- Rounds off the end of a model aeroplane's wing; it is the first thing to touch the ground when a wing drops.
- Glued to the flat end of the panel, 712 mm from the centre. Datum: y forward from the wing's trailing edge, z from the chord plane.
- Panel's end section, symmetric, y/±z: 62/9.0, 90/11.0, 114/11.0, 132/9.1, 143/6.4, with a rounded nose reaching y 149.5.
- The aileron moves just inboard, hinged at y 39. Its trailing edge is at y −15 and 2.8 mm thick. At rest the tip should continue its line.
- The tip may add at most 50 mm to each panel.
- About 3 N of lift at 6 g. Mass this far out slows the roll, so keep it low.
- 100 a year, left and right together.

A tip that meets the ground should be solid at its edge and easy to sand and repair, so it is routed from a cedar block. The block stands on its root face, which leaves the whole curved outside open to the cutter.

The root section follows the panel's end and runs back to y −13, where it is held at 2.8 mm thick. The aileron's trailing edge thus continues into it, with a step of 2 mm. From there the outline sweeps forward and thins out over 41 mm.

To save weight I hollow the root face with a slot 58 mm long, 10 high and 22 deep. That removes 12 cm³, about 4 g of cedar at the end of the span, and leaves a glue land all round.

The shape is symmetric about the chord plane. Turned over, the same piece fits the other wing, so there is one block and one routing job.

The part in FreeCAD (millimetres):

```python
"""Wing tip."""

import math

import FreeCAD as App
import Part
from FreeCAD import Vector

WING_CHORD = 346  # leading edge on the centre line
WING_APEX = 1290  # where the taper would run out
WING_SECTION = ((-10, 0), (150, 20), (214, 24.5), (266, 24.5), (307, 20.4), (332, 14.2))  # upper half of a symmetric 14% section
WING_END = 712  # where the tip block begins
WING_TIP = ((0, -13, 149.5, 1), (8, -7, 148, 0.97), (16, 8, 146, 0.9), (24, 26, 143, 0.78), (31, 46, 138, 0.62), (36.5, 67, 130, 0.43), (40, 87, 120, 0.22), (41, 98, 112, 0.08))  # out, rear, front, thickness
TIP_HOLLOW = (76, 134, 10, 22)  # slot in the tip block's root face: rear, front, width and depth
AILERON_TAIL = 2.8


def along(points, y):
    """Height at y of the broken line through points."""
    (y0, z0), (y1, z1) = next(((a, b) for a, b in zip(points, points[1:]) if y <= b[0]), points[-2:])
    return z0 + (z1 - z0) * (y - y0) / (y1 - y0)


def at(x, y, z=0):
    """The point (y, z) of the root section, carried out to the station x."""
    size = 1 - x / WING_APEX
    tail = WING_SECTION[0][0]
    return Vector(x, tail + (y - tail) * size, z * size)


def half(x, y):
    """Half the thickness."""
    return along([tuple(at(x, *corner))[1:] for corner in WING_SECTION], y)


def nose(x, side):
    """Control points of the nose's curve at x, from the skin's edge to the chord line."""
    (y0, z0), (y1, z1) = WING_SECTION[-2:]
    reach = 0.55 * (WING_CHORD - y1)
    return [at(x, y, side * z) for y, z in ((y1, z1), (y1 + reach, z1 + reach * (z1 - z0) / (y1 - y0)), (WING_CHORD, 0.5 * z1), (WING_CHORD, 0))]


def tip(rows, thinnest):
    """The tip block: the end section, shortened and thinned row by row."""
    rear, front = rows[0][1:3]
    corners = [at(WING_END, *corner) for corner in WING_SECTION[1:]]
    stations = [rear + (corners[0].y - rear) * f for f in (0, 0.25, 0.5, 0.75)] + [(a.y + b.y) / 2 for a, b in zip(corners, corners[1:])]
    bezier = Part.BezierCurve()
    bezier.setPoles(nose(WING_END, 1))
    curve = bezier.toShape()
    upper = [(y, max(half(WING_END, y), thinnest)) for y in stations]
    for t in (0, 0.35, 0.7):  # fractions of the curve's length
        p = curve.valueAt(curve.getParameterByLength(t * curve.Length))
        upper.append((p.y, p.z))
    round_it = [*upper, (front, 0), *((y, -z) for y, z in upper[::-1])]
    steps = [0.0]
    for a, b in zip(round_it, round_it[1:]):
        steps.append(steps[-1] + math.dist(a, b))
    sections = []
    for out, y0, y1, thick in rows:
        points = [Vector(out, y0 + (y - rear) * (y1 - y0) / (front - rear), z * thick) for y, z in round_it]
        spline = Part.BSplineCurve()
        spline.interpolate(Points=points, Parameters=steps)
        sections.append(Part.Wire([spline.toShape(), Part.makeLine(points[-1], points[0])]))
    return Part.makeLoft(sections, True, False, False, 8)


def tip_hollow():
    rear, front, width, depth = TIP_HOLLOW
    r = width / 2
    a, b = Vector(0, rear + r, -r), Vector(0, front - r, -r)
    c, d = Vector(0, front - r, r), Vector(0, rear + r, r)
    outline = Part.Wire([
        Part.makeLine(a, b),
        Part.Arc(b, Vector(0, front, 0), c).toShape(),
        Part.makeLine(c, d),
        Part.Arc(d, Vector(0, rear, 0), a).toShape(),
    ])
    return Part.Face(outline).extrude(Vector(depth, 0, 0))


result = tip(WING_TIP, AILERON_TAIL / 2).cut(tip_hollow())
Part.show(result)
```
